Design the lower anchor of an exoskeleton's knee strut. It sits on the outer face of the shank bar; ten are needed a year. Datum: the strut's pin axis, where it meets the bar's outer face.

- Bar: 5 mm thick, 25 mm wide, with a 6.2 mm hole on the axis and M5 threads 29.5 and 41 mm below it.
- Pin: shoulder screw, 8 mm shoulder 30 mm long, M6 end, put in from outside with its nut behind the bar.
- The strut's end eye is centred 15.5 mm out from the bar. With its spacers it is 18.8 mm wide. Its corners sweep a radius of 15.2 mm below the pin as the strut swings from 11° to 74° back from the bar.
- Load: 500 N along the strut, either way, and 0.45 N m that tries to turn the rod about its own axis.

The pin should be held on both sides of the eye, since 500 N acts 15.5 mm out from the bar: 7.8 N m on a pin held at one end only. That makes a fork, milled from 6061 in two set-ups.

The slot is 19 mm wide, 0.2 mm more than the eye with its spacers. Its cheeks also stop the rod from turning. The inner cheek is 6 mm thick and the outer one 5 mm, which adds up to the pin's 30 mm shoulder.

The slot's floor lies 17 mm below the pin, 1.8 mm clear of the eye's corners. A 6 mm bridge joins the cheeks there. Half the load on the outer cheek bends it with 250 N × 20.5 mm = 5.1 N m, about 34 MPa over 25 × 6 mm.

Below the bridge the fork drops to a foot 7 mm thick for the two M5 screws, so that short screws do. The outline keeps the bar's 25 mm width and rounds off about the pin.

CAD program (OpenSCAD, mm):

```openscad
// Rod fork. The lower pivot, on the shank bar.

$fn = 96;

EDGE = 0.3;
CLEAR_5 = 5.5;
BAR_B = 25;
PLATE_T = 6;
PLATE_GAP = 19;
PIN_D = 8;
FORK_H = 30;
FORK_FLOOR = -17;
FORK_BRIDGE = -23;
FORK_FOOT = 7;
FORK_BOLTS = [-29.5, -41];
FORK_END = -47.5;
FORK_R = 4;
eps = 0.01;

// Holes of one size, square to the XY plane and to this depth on both sides of it.
module drilled(points, d, depth = 40) {
    for (p = points)
        translate(p) cylinder(d = d, h = 2 * depth, center = true);
}

module fork_outline() {
    hull() {
        circle(d = BAR_B);
        for (x = [-1, 1])
            translate([x * (BAR_B / 2 - FORK_R), FORK_END + FORK_R]) circle(r = FORK_R);
    }
}

module fork() {
    difference() {
        linear_extrude(FORK_H) fork_outline();

        translate([-BAR_B, FORK_BRIDGE - 50, FORK_FOOT])
            cube([2 * BAR_B, 50, FORK_H]);
        translate([-BAR_B, FORK_FLOOR, PLATE_T])
            cube([2 * BAR_B, 50, PLATE_GAP]);

        drilled([[0, 0]], PIN_D);
        translate([0, 0, FORK_H - EDGE - eps])
            cylinder(r1 = PIN_D / 2 - eps, r2 = PIN_D / 2 + EDGE + eps, h = EDGE + 2 * eps);

        drilled([for (v = FORK_BOLTS) [0, v]], CLEAR_5);
    }
}

fork();
```
